Where the floating cable leaves a pool cleaner it gets bent every which way, thousands of times. This part guards it there.

Datum: the upright axis of the exit, at the level of the body's lower rim (z = 0), in mm.

- The cable is 7.5 thick. Its maker threads this part on before he moulds on the plug. It comes up along the axis, out of an arc of 23 radius whose centre lies 23 in front of the axis at z 11.
- A round spigot on the chassis, 18.4 across at its foot and 18 at the top, stands from z 0 to 12.
- In front, below z 0, the cable lies in a slot just over 8 wide. The body's rim, fitted later, crosses above it, 12.5 to 15.5 from the axis.
- The body leaves a niche of 12.5 radius, open to the rear; by z 64 it has widened to 13.6. Nothing may stand more than 15 behind the axis.
- A tug on the cable must not lift the part off.
- Sun, chlorinated water; 40,000 a year.

The cable needs a support that bends with it, so this is a notched sleeve of TPU, 64 mm tall and 23 mm across at the foot.

Its bore is about 17 mm at the spigot, a tight push fit. Higher up it narrows to 7.3 mm and grips the cable. Three pairs of notches, 4 mm high, leave about 11 mm in the middle. The lowest and the highest pair are cut from front and rear, so the sleeve bends most easily fore and aft, though forward the niche stops its top after about 3 mm.

The middle pair is cut from left and right, just as deep, since the cable is bent sideways too. With all three cut from front and rear, the sleeve would be 22 mm wide at every notch, and about four times as stiff there sideways as fore and aft. If a pair gives 1 in its easy direction, it gives a quarter in the other. Together the three give 1 + 0.25 + 1 = 2.25 fore and aft and 0.25 + 1 + 0.25 = 1.5 sideways, so sideways they are only 1.5 times as stiff. Toward the cleaner's middle, the niche's edge stops the top after nearly 4 mm.

Friction alone wouldn't survive a tug. A foot 8 mm wide therefore reaches 17 mm forward into the slot, and the body's rim closes over it. The foot's underside is a saddle of 19.25 mm radius that lies on the inside of the cable's bend and keeps it at 23 mm.

It is injection moulded in one piece. The mould's halves open fore and aft, and a pin forms the bore. The middle notches run through from front to rear and widen both ways from the parting, so the same halves form them.

The part in CadQuery (millimetres):

```python
"""Cable boot."""

import math
import cadquery as cq

SILL = 154  # height of the body's lower rim in the whole cleaner; the boot is drawn with it at z = 0
BOOT_Y = 200
BOOT_R = 11.5
BOOT_Z = (SILL, 218)
BOOT_FOOT = (8, 17)
CABLE_D = 7.5
CLAMP_Y = 177
CABLE_BEND = BOOT_Y - CLAMP_Y  # one arc from the clamp up into the boot
ANCHOR_Z = 142


def boot_body(high, r=2):
    foot, corner, tip = cq.Vector(BOOT_R, 0), cq.Vector(BOOT_R - 0.8, high - 0.3), cq.Vector(0, high)
    down, inward = (foot - corner).normalized(), (tip - corner).normalized()
    setback = r / math.tan(down.getAngle(inward) / 2)
    start, end = corner + down * setback, corner + inward * setback
    return (
        cq.Workplane("XZ")
        .lineTo(BOOT_R, 0)
        .lineTo(start.x, start.y)
        .tangentArcPoint((end.x, end.y), relative=False)
        .lineTo(0, high)
        .close()
        .revolve(360, (0, 0), (0, 1))
    )


def boot_bore():
    profile = [(0, -1), (8.7, -1), (8.5, 12.5), (4.6, 13.5), (CABLE_D / 2 + 0.25, 30), (CABLE_D / 2 - 0.1, 65), (0, 65)]
    return cq.Workplane("XZ").polyline(profile).close().revolve(360, (0, 0), (0, 1))


def boot_foot():
    """It lies on the cable in the chassis's slot."""
    (wide, reach), centre = BOOT_FOOT, ANCHOR_Z + CABLE_BEND - BOOT_Z[0]
    saddle = cq.Workplane("YZ").center(-CABLE_BEND, centre).circle(CABLE_BEND - CABLE_D / 2).extrude(wide, both=True)
    return (
        cq.Workplane("XY")
        .center(0, -(reach + 9) / 2)
        .rect(wide, reach - 9)
        .extrude(-CABLE_BEND / 2, taper=2)
        .intersect(saddle)
    )


high = BOOT_Z[1] - BOOT_Z[0]
boot = boot_body(high).union(boot_foot())

deep = 15 - 5.6
grow = deep * math.tan(math.radians(3))
for z in (20, 46):  # notches let it bend fore and aft
    for side in (1, -1):
        notch = (
            cq.Workplane("XZ", origin=(0, side * 5.6, z))
            .rect(30, 4)
            .workplane(offset=-side * deep)
            .rect(30 + 2 * grow, 4 + 2 * grow)
            .loft(ruled=True)
        )
        boot = boot.cut(notch)

for side in (1, -1):  # the middle pair lets it bend sideways, and widens both ways from the mould's parting at y = 0
    notch = (
        cq.Workplane("XZ", origin=(side * (5.6 + 15) / 2, 15, 33))
        .rect(deep + 0.6, 4.6)
        .workplane(offset=15)
        .rect(deep, 4)
        .workplane(offset=15)
        .rect(deep + 0.6, 4.6)
        .loft(ruled=True)
    )
    boot = boot.cut(notch)

result = boot.cut(boot_bore())
```
